Needed: 200,000 a year of the gear that feeds the output wheel of a micro servo. It turns freely on a fixed steel pin, 1.0 mm across, and rests on another gear's end face, which is height 0.
- Input: an acetal pinion with 12 teeth, module 0.25, 25°, shift +0.3, tip 3.6 mm, heights −0.3 to 2.0 mm. Reduction 37 : 12.
- Output: an acetal wheel with 26 teeth, module 0.35, 25°, shift −0.1, tip 9.64 mm, heights 2.1 to 6.5 mm. Reduction 26 : 8.
- Both mates share an axis 6.0 mm from the pin.
- A wheel passes underneath, its top at −0.3 mm.
- A fixed face limits the height at 6.65 mm.
- Stall torque on this gear: 0.065 N·m. Humidity 30 to 70 %; greased.

This gear has the most heavily stressed teeth in the train. The output wheel's working pitch radius is 4.59 mm and this pinion's is 6 × 8/34 = 1.41 mm, so the pinion pushes with 65 / 1.41 = 46 N, friction included. Estimated root stresses are 60 MPa in the pinion and 82 MPa in the wheel. Acetal bears 65 and moist plain nylon 45, so the material is PA6 with 30 % glass, at 110 MPa moist.

The wheel has 37 teeth and is 1.8 mm wide, which leaves 0.25 mm to the output wheel above. The eight-tooth pinion runs up just past the top of its mate, and the whole gear is 6.55 mm high, with 0.05 mm of play at each end.

A ring 0.7 mm deep is cored from the wheel's upper face. It leaves a 1.1 mm web, so that the section is more even and the rim shrinks truer. The 1.03 mm bore leaves 0.61 mm under the pinion's teeth. Gate stubs hide in three dimples below.

The part in CadQuery (millimetres):

```python
"""Third gear, built up from its own lower face. TOP_SEAM and the names in _Z are heights above the servo's base; the brief's height 0 is 18.6 there."""

from math import acos, cos, degrees, pi, radians, sin, tan
import cadquery as cq


class Teeth:
    def __init__(self, module, count, angle, shift, tip_d, root_d):
        self.module, self.count, self.angle = module, count, angle
        self.shift, self.tip_d, self.root_d = shift, tip_d, root_d


HEIGHT = 22.5
TOP_SEAM = 15.8
WALL, INSIDE_R = 0.9, 0.25
END_PLAY = 0.05  # at each thrust face
RUN_PLAY = 0.03
PASS_GAP = 0.1  # between still and moving faces that bear nothing
LEAD_IN, SMALL_LEAD_IN, SHAFT_CHAMFER = 0.3, 0.2, 0.1
BOSS_H = 4.5
SLEEVE_DROP = 0.95
ROOF_Z = HEIGHT + BOSS_H
CEILING_Z = ROOF_Z - WALL
SLEEVE_Z = CEILING_Z - SLEEVE_DROP
PAD_H = 0.2
BACKLASH, ROOT_ROUND = 0.1, 0.4  # in modules
THIRD_WHEEL = Teeth(0.25, 37, 25, -0.78, 9.32, 8.3)
THIRD_PINION = Teeth(0.35, 8, 25, 0.25, 3.62, 2.25)
PIN_D = 1
FIRST_W, SECOND_W, THIRD_W = 0.7, 1.2, 1.8  # widths of the wheels
WHEEL_GAP = 0.35
THIRD_WEB_T, THIRD_WEB_D = 1.1, (4.4, 7)
FIRST_Z = TOP_SEAM + PAD_H + END_PLAY
SECOND_Z = FIRST_Z + FIRST_W + WHEEL_GAP
THIRD_Z = SECOND_Z + SECOND_W + WHEEL_GAP
SOCKET_Z = SLEEVE_Z + PASS_GAP
THIRD_H = SOCKET_Z - END_PLAY - THIRD_Z
DIMPLE_D, DIMPLE_DEPTH, DIMPLES_R = 0.6, 0.2, 3.4  # three in each wheel's lower face hide the stubs of its gates
DIMPLES = [(DIMPLES_R * cos(radians(angle)), DIMPLES_R * sin(radians(angle))) for angle in (60, 180, 300)]


def at_height(z):
    return cq.Workplane("XY", origin=(0, 0, z))


def polar(radius, angle):
    return radius * cos(radians(angle)), radius * sin(radians(angle))


def turned(x, y, angle):
    c, s = polar(1, angle)
    return x * c - y * s, x * s + y * c


def toothed(teeth, z=0):
    """A gear's outline with one tooth on +X: involute flanks and round roots."""
    alpha = radians(teeth.angle)
    base_r, tip_r, root_r = teeth.module * teeth.count / 2 * cos(alpha), teeth.tip_d / 2, teeth.root_d / 2
    half_tooth = (pi / 2 + 2 * teeth.shift * tan(alpha) - BACKLASH / 2) / teeth.count + tan(alpha) - alpha
    foot_r = root_r + ROOT_ROUND * teeth.module
    start_r = max(base_r, foot_r)

    def half_gap(radius):
        pressure = acos(min(base_r / radius, 1))
        return degrees(pi / teeth.count - half_tooth + tan(pressure) - pressure)

    radii = [start_r + (tip_r - start_r) * (k / 4) ** 1.5 for k in range(5)]
    foot_x, foot_y = polar(foot_r, half_gap(start_r))
    lean = radians(half_gap(start_r)) + acos(min(base_r / foot_r, 1))
    sag = (foot_x - root_r) * 4 / 3  # a cubic arch reaches three quarters of the way to its handles
    handle_x, handle_y = foot_x - sag, foot_y - sag * tan(lean)
    arch = [(foot_x, -foot_y), (handle_x, -handle_y), (handle_x, handle_y), (foot_x, foot_y)]

    pitch = 360 / teeth.count
    outline = at_height(z)
    for k in range(teeth.count):
        middle = (k + 0.5) * pitch  # of the gap
        falling = [polar(r, middle - half_gap(r)) for r in reversed(radii)]
        rising = [polar(r, middle + half_gap(r)) for r in radii]
        root = [turned(x, y, middle) for x, y in arch]
        outline = outline.spline(falling)
        if start_r > foot_r:
            outline = outline.lineTo(*root[0])
        outline = outline.bezier(root)
        if start_r > foot_r:
            outline = outline.lineTo(*rising[0])
        outline = outline.spline(rising).threePointArc(
            polar(tip_r, middle + pitch / 2), polar(tip_r, middle + pitch - half_gap(tip_r))
        )
    return outline.close()


def lead_in(d, z, size=LEAD_IN, at=(0, 0)):
    """The cone that chamfers the mouth of a bore at height z; the bore runs upward."""
    return cq.Workplane(obj=cq.Solid.makeCone(d / 2 + size, d / 2, size, pnt=cq.Vector(*at, z)))


def chamfered_end(teeth, z, length):
    """Teeth from height z up, their upper ends chamfered so that they find their mates."""
    blank = (
        at_height(z)
        .circle(teeth.tip_d / 2 + SHAFT_CHAMFER)
        .extrude(length)
        .faces(">Z")
        .edges()
        .chamfer(LEAD_IN + SHAFT_CHAMFER)
    )
    return toothed(teeth, z).extrude(length).intersect(blank)


def compound_gear(wheel, width, pinion, height, shaft_d):
    gear = (
        toothed(wheel)
        .extrude(width)
        .union(chamfered_end(pinion, width, height - width))
        .cut(at_height(0).circle((shaft_d + RUN_PLAY) / 2).extrude(height))
        .cut(lead_in(shaft_d + RUN_PLAY, 0, size=SMALL_LEAD_IN))
    )
    for at in DIMPLES:
        gear = gear.cut(lead_in(DIMPLE_D, 0, size=DIMPLE_DEPTH, at=at))
    return gear


gear = compound_gear(THIRD_WHEEL, THIRD_W, THIRD_PINION, THIRD_H, PIN_D)

# The wide wheel is cored down to a web
gear = gear.cut(
    at_height(THIRD_WEB_T)
    .circle(THIRD_WEB_D[1] / 2)
    .circle(THIRD_WEB_D[0] / 2)
    .extrude(THIRD_W - THIRD_WEB_T)
)
gear = (
    gear.edges("%CIRCLE")
    .filter(lambda edge: abs(edge.Center().z - THIRD_WEB_T) < END_PLAY)
    .fillet(INSIDE_R)
)

result = gear
```
